Two emergency stop buttons, one on a whirling arm and one on a floor plate, need a housing each. One design must serve both, so two are made a year.

- Button: 16 mm thread, 12 mm long, with a 20 mm collar. Its body reaches 30 mm below the panel, and a nut 19 mm across flats holds it from inside.
- Both places offer a flat 4 mm plate with two 4 mm holes, 44 mm apart, reached from below.
- On the arm, battery packs leave 42 mm of width. Rails beside the box rise 56 mm above the plate. The button's red head starts 11 mm above the panel and must stand clear above the rails.
- Two thin leads enter at plate level.
- A blow of 200 N on the button.
- On the arm the box also feels 6 g sideways.

Height comes first. At 48 mm, the button's head starts 59 mm above the plate, 3 mm over the rails. The box is 56 × 36 mm, which fits between the packs.

For two pieces I print it in PETG, upside down, so that the top lies on the bed and the open cavity needs no support. The top is 3 mm thick, well within the button's thread. The long walls are 2.5 mm.

Under 200 N the top bends between the long walls. Beside the 16.4 mm hole 200 × 31 / 8 = 775 N mm acts on 29 mm³, which gives about 26 MPa if the walls hold the edges firmly. PETG yields at about 45 MPa, but the walls may give and a print varies, so the blow is to be tested.

The ends are solid, 10 mm thick, and take two 2.9 mm tapping screws from below in 2.4 mm pilot holes, 12 mm deep. A 7 × 7 mm notch at the foot of one end lets the leads in, off-centre so that it misses the screw.

CAD program (CadQuery, mm):

```python
"""Stop box."""

import cadquery as cq

STOP_BOX, STOP_SCREW = (56, 36, 48), 22
PILOT = 2.4  # for 2.9 tapping screws in prints

STOP_SCREWS = [(-STOP_SCREW, 0), (STOP_SCREW, 0)]

length, width, height = STOP_BOX
part = cq.Workplane("XY").rect(length, width).extrude(height).edges("|Z").fillet(4)
cavity = (
    cq.Workplane("XY")
    .rect(2 * STOP_SCREW - 8, width - 5)
    .extrude(height - 3)
    .edges("|Z")
    .fillet(2)
)
button = cq.Workplane("XY").circle(16.4 / 2).extrude(height)  # for a 16 mm stop button
leads = cq.Workplane("XY", origin=(-length / 2, 6, 0)).box(
    length / 2, 7, 7, centered=False
)  # way for the leads
pilots = cq.Workplane("XY").pushPoints(STOP_SCREWS).circle(PILOT / 2).extrude(12)

result = part.cut(cavity).cut(button).cut(leads).cut(pilots)
```
